A robot shows its state by a glowing ring on each flank. The part spreads the light of a lamp board behind it. 6,000 are needed a year.

Datum: the back plane of a round black cover, on its axis; z points outward.

- Cover: a central hole, of radius 66.3 mm at z 2.5 and 66.8 mm at z 15. Two sectors of its rim, 70° each, to left and right, are cut away down to z 2.5 and must be filled with light. This part can stand on the edge that is left there.
- The cover's rim tapers from 163 mm across at z 2.5 to 159 mm at z 15, with an outer edge of R8. The lit sectors should carry on that shape.
- Lamp board: 120 mm across, upper face at z 5.6, with LEDs all round.
- A black cap, radius 54.8, is fitted last. Its underside lies at z 15, and it can hold this part down.
- Single lamps should not show as spots.
- Chair legs and cleaning cloths rub against it.

Diffusing polycarbonate scatters the light and survives knocks. It is soft, so rubbing will scratch it, but scratches show little on a part that scatters light anyway. The ring and its two side sectors are a single injection moulding, so no dark joint crosses the lit area.

A full ring of radius 66 fills the cover's hole with about 0.8 mm of gap. From it the two 70° sectors run out and down over the cover's rim as a 2 mm skin with the same rounded edge. Their sides taper for release from the mould.

Inside, a ledge from radius 52 to 55 lies with its top at z 15. The cap presses on it, so the part needs no screws of its own that would cast shadows. The ring's underside stands more than 7 mm above the board, which lets neighbouring LEDs blend.

At the bottom the rim has a flat 0.4 mm deep. The gate's remnant lies there, clear of the cover.

CAD program (CadQuery, mm):

```python
"""Light ring."""

import math
import cadquery as cq

SIDES = (1, -1)  # right, left, seen from outside
THIN = 2.5  # height down to which the cover's rim is cut away; the sectors stand there
DISC_D = 165
DISC_H = 18
RING_R = (55, 66)
RING_ARC = 70
GATE_FLAT = 0.4  # at the bottom of disc, ring and cap: the gate's vestige lies on it, clear of its neighbour


def tan(degrees):
    return math.tan(math.radians(degrees))


def arc_points(s, gap):
    """The outline of the sector of a side disc's rim that is lit on side s."""
    reach = DISC_D * tan(RING_ARC / 2) + gap
    return [(s * 20, -20 * tan(RING_ARC / 2) - gap), (s * DISC_D, -reach), (s * DISC_D, reach), (s * 20, 20 * tan(RING_ARC / 2) + gap)]


def light_arc(s):
    """The tapered sector on side s, over the disc's full height."""
    return (
        cq.Workplane("XY")
        .polyline(arc_points(s, 0.1)).close()
        .workplane(offset=DISC_H)
        .polyline(arc_points(s, -0.2)).close()
        .loft()
    )


def light_dome(d):
    """The solid d under the lit arcs' surface, which carries on the disc's rim."""
    rim = DISC_D / 2
    points = [(0, THIN), (rim - 1 - d, THIN), (rim - 3 - d, DISC_H - 2.5 - d), (RING_R[1] - 2, DISC_H - 1.5 - d), (RING_R[1] - 2.1, DISC_H - 4), (0, DISC_H - 4)]
    profile = cq.Sketch().polygon(points + points[:1]).vertices(">>X[-2]").fillet(8 - d)
    return cq.Workplane("XZ").placeSketch(profile).revolve(360, (0, 0, 0), (0, 1, 0))


def make_light_ring():
    inner, outer = RING_R
    right, left = [light_arc(s) for s in SIDES]
    sectors = light_dome(0).cut(light_dome(2)).intersect(right.union(left))
    ring = (
        cq.Workplane("XZ")
        .polyline([(inner - 3, DISC_H - 5), (outer, DISC_H - 4), (outer - 0.2, DISC_H - 1.3), (inner, DISC_H - 1), (inner, DISC_H - 3), (inner - 3, DISC_H - 3)])
        .close()
        .revolve(360, (0, 0, 0), (0, 1, 0))
    )
    gate = cq.Workplane("XZ", origin=(0, GATE_FLAT - outer, 0)).rect(2 * outer, 2 * DISC_H).extrude(DISC_H)
    return sectors.union(ring).cut(gate)


result = make_light_ring()
```
